Sixty-four LEDs on a thin glass-epoxy board give off 4.7 W inside a sealed plastic lamp head. This part lies against the board's back, under an insulating adhesive film, and evens out the heat.

Datum: centre of the board's 200.2 x 68.2 mm outline, corners R6.6. A sensor takes a bite of radius 26.9 out of the lower edge, about (0, -41).
- Nine 2.2 mm screws pass through at (±84, 28.5), (±28, 28.5), (±84, -29.5), (±42, -29.5) and (0, -8.5). Their 1.8 mm heads bear on this part.
- Two live 1.6 mm leads are soldered to the board's back at (±84, -19.5).
- Another circuit board lies 5.1 mm behind the LED board, and wires up to 1.6 mm thick run in between.

The whole lamp has a tight weight limit. We build 50,000 a year.

Heat has to travel sideways here, from many small sources to the whole area, so conductivity times thickness counts. I choose aluminium 1050-H14, which conducts about four times as well as plain steel at a third of the weight. At 1 mm the plate weighs about 35 g and leaves 4.1 mm behind it for screw heads and wires.

It follows the board's outline, so every LED has metal behind it. The screw holes are 2.5 mm, and the screws clamp plate and board together. Round each lead the hole is 6 mm, which keeps the metal 2.2 mm from the live wire and leaves room for the solder.

The plate is flat, with no bends or threads, so one stroke of a compound die blanks and pierces it.

CAD program (CadQuery, mm):

```python
"""Heat spreader. The brief's datum, the centre of the board's outline, lies at (0, -41.5) here."""

import cadquery as cq

CLEAR_D = 2.5
LENS_W, LENS_H, LENS_Y, LENS_R, NOTCH_R, NOTCH_Y = 205, 73, -41.5, 9, 24.5, -82.5
SPREADER_T = 1
LEAD_HOLE_D = 6
LENS_SCREWS = [(s * x, y) for x, y in ((84, -13), (28, -13), (84, -71), (42, -71)) for s in (-1, 1)] + [(0, -50)]
LED_LEADS, LED_BOARD_INSET = {"+": (84, -61), "-": (-84, -61)}, 2.4

bottom_y = LENS_Y - LENS_H / 2 + LED_BOARD_INSET

notch = cq.Workplane("XY").center(0, NOTCH_Y).circle(NOTCH_R + LED_BOARD_INSET).extrude(SPREADER_T)

plate = (
    cq.Workplane("XY", origin=(0, LENS_Y, 0))
    .rect(LENS_W - 2 * LED_BOARD_INSET, LENS_H - 2 * LED_BOARD_INSET)
    .extrude(SPREADER_T)
    .edges("|Z")
    .fillet(LENS_R - LED_BOARD_INSET)
    .cut(notch)
    # the two corners where the notch meets the bottom edge
    .edges(cq.selectors.BoxSelector((-40, bottom_y - 0.5, -1), (40, bottom_y + 0.5, SPREADER_T + 1)))
    .fillet(LENS_R - 2 - LED_BOARD_INSET)
)

result = (
    plate.faces(">Z")
    .workplane(origin=(0, 0, 0))
    .pushPoints(LENS_SCREWS)
    .hole(CLEAR_D)
    .faces(">Z")
    .workplane(origin=(0, 0, 0))
    .pushPoints(list(LED_LEADS.values()))
    .hole(LEAD_HOLE_D)
)
```
